- Holds one wheel axle of a 20 kg robot in the side of its hull.
- Datum: the hull's outer face, on the axle's line; outward is positive.
- Hull and doubler together are 4.94 thick, with a hole of Ø48.3 and four M5 threads on Ø64.
- Inside it: two 6001 bearings (12 × 28 × 8), two spacers of length 18, one between the inner rings and one between the outer rings, and a shaft seal 16 × 28 × 7.
- Chain wheels of Ø46.2 start at −20; the wheel's hub starts at +33.
- Axle, bearings and chain wheels must go in from outside as one finished unit.
- Worst load: 400 N upward and 400 N sideways on the tyre, 42 out and 92 below the axle.
- Mud and spray outside, electronics inside.
- 180 a year.

The kerb load tips the axle, so the bearings should stand far apart. Between −16 and +30 there is room for centres 26 apart. The outer bearing then takes 400 × (52 + 92) / 26 = 2.2 kN, just inside its static rating of about 2.36 kN.

Turned from 6061 bar and anodised. Both bearings and the seal share one Ø28 bore, cut in one chucking, so they line up. It ends at a Ø24 shoulder; a circlip groove at +20 holds the stack from outside. The wall is 3, and 2.3 at the groove.

The Ø48 spigot fills the hull's hole and is wider than the chain wheels, so these pass through with the unit. A Ø74 × 5 flange takes the four screws. A groove 1.15 deep in its face squeezes a 1.5 O-ring by 23 % against the hull. The four screws pass through the hull outside this ring, so they are bedded in sealant.

The part in FreeCAD (millimetres):

```python
"""Axle housing."""

from math import cos, radians, sin
import FreeCAD as App
import Part
from FreeCAD import Vector

CLEAR = {3: 3.4, 4: 4.5, 5: 5.5, 6: 6.6, 8: 9}
LEAD_IN = 0.5
ORING_CORD, ORING_GROOVE_W, ORING_GROOVE_H = 1.5, 2, 1.15  # squeezed 23 %
BEARING_D = 28
BEARING_W = 8
HOUSING_D, HOUSING_IN, HOUSING_OUT, FLANGE_D, FLANGE_T, HOUSING_PCD, SHOULDER_D = 34, -16, 30, 74, 5, 64, 24
SPIGOT_D, SPIGOT_L = 48, 5  # wider than a sprocket, so each axle goes in from outside as a finished unit
BEARING_AT = (-14, 12)
CLIP_AT = BEARING_AT[1] + BEARING_W
CLIP_GROOVE_W = 1.3
CLIP_GROOVE_D = 29.4
HOUSING_ORING = 51


def spun(points):
    """Revolves a half section of (radius, z) about Z."""
    spots = [Vector(r, 0, z) for r, z in points]
    face = Part.Face(Part.makePolygon(spots + spots[:1]))
    return face.revolve(Vector(0, 0, 0), Vector(0, 0, 1), 360)


def bolt_circle(pcd, count, start=0):
    return [(pcd / 2 * cos(radians(start + 360 * k / count)), pcd / 2 * sin(radians(start + 360 * k / count))) for k in range(count)]


def rods(spots, d, start, end):
    """Cylinders at spots of the XY plane, from start to end along its normal."""
    return [Part.makeCylinder(d / 2, end - start, Vector(x, y, start)) for x, y in spots]


def round_groove(inner, outer, start, end):
    return spun([(inner, start), (outer, start), (outer, end), (inner, end)])


def o_ring_groove(bore, face):
    mean = (bore + ORING_CORD) / 2
    return round_groove(mean - ORING_GROOVE_W / 2, mean + ORING_GROOVE_W / 2, face, face + ORING_GROOVE_H)


ORIGIN = [(0, 0)]


def axle_housing_section():
    r, spigot, bore, c = HOUSING_D / 2, SPIGOT_D / 2, BEARING_D / 2, LEAD_IN
    return [(SHOULDER_D / 2, HOUSING_IN), (r - c, HOUSING_IN), (r, HOUSING_IN + c), (r, -SPIGOT_L), (spigot - 1, -SPIGOT_L), (spigot, 1 - SPIGOT_L), (spigot, 0), (FLANGE_D / 2, 0), (FLANGE_D / 2, FLANGE_T - c),
            (FLANGE_D / 2 - c, FLANGE_T), (r, FLANGE_T), (r, HOUSING_OUT - c), (r - c, HOUSING_OUT), (bore + c, HOUSING_OUT), (bore, HOUSING_OUT - c), (bore, BEARING_AT[0]), (SHOULDER_D / 2, BEARING_AT[0])]


p = spun(axle_housing_section())
p = p.cut(rods(ORIGIN, CLIP_GROOVE_D, CLIP_AT, CLIP_AT + CLIP_GROOVE_W))
p = p.cut(o_ring_groove(HOUSING_ORING, 0))
p = p.cut(rods(bolt_circle(HOUSING_PCD, 4, 45), CLEAR[5], -500, 500))

result = p
Part.show(result)
```
